On top of an underwater vehicle's antenna mast, this part joins the mast tube (PVC, 48 mm outside, 4 mm wall) to a PVC radome (72 mm outside, 64 mm bore) and carries the antenna, a disc 54 mm across and 18 mm high with a 5 mm lead running down the tube. Measured from the radome's lower rim, the tube ends 10 mm below and the radome's ceiling is 25 mm above. The inside stays dry at 200 m (20 bar) in sea water, and 12 are needed a year.

The part is round, has to seal to two PVC neighbours and is made 12 times a year, so I turn it from PVC bar; solvent cement then makes both joints without seals or screws.

A socket 48.1 mm in bore and 16 mm deep takes the tube. At 20 bar the sea presses the head onto the tube with π × 24² × 2 = 3.6 kN. The tube's end face, 553 mm², carries that at 6.5 MPa, so the socket has a square floor for it to stand on.

Above the floor, 16 mm of solid PVC remains round a 16 mm hole for the lead. The top is a 63.9 mm spigot, 6 mm high, that centres the radome. The antenna sits on it, and its 18 mm leaves 1 mm under the ceiling. The radome's rim rests on a shoulder 72 mm across, flush with its outside. Below a straight rim 10 mm high, a cone leads down to 54 mm round the tube.

The part in FreeCAD (millimetres):

```python
"""Mast head. x runs up the mast's axis from the underside of its foot; the radome's lower rim lies at x = 333."""

import FreeCAD as App
import Part
from FreeCAD import Vector

MAST_TUBE = (13, 323)
ANTENNA_X = 339
MAST_HEAD = [(307, 24.05, 0.5), (307, 27), (323, 36), (333, 36), (333, 31.95), (ANTENNA_X, 31.95, 0.5), (ANTENNA_X, 8), (MAST_TUBE[1], 8), (MAST_TUBE[1], 24.05)]


def chamfered(points):
    """The list of points with each chamfered corner replaced by its two ends."""
    flat = [Vector(p[0], p[1], 0) for p in points]
    out = []
    for k, p in enumerate(points):
        if len(p) == 2:
            out.append(flat[k])
        else:
            out += [flat[k] + (flat[n % len(flat)] - flat[k]).normalize() * p[2] for n in (k - 1, k + 1)]
    return out


def profile(points):
    """A closed face bounded by lines."""
    points = chamfered(points)
    return Part.Face(Part.makePolygon(points + [points[0]]))


head = profile(MAST_HEAD).revolve(Vector(0, 0, 0), Vector(1, 0, 0), 360)

result = head
Part.show(result)
```
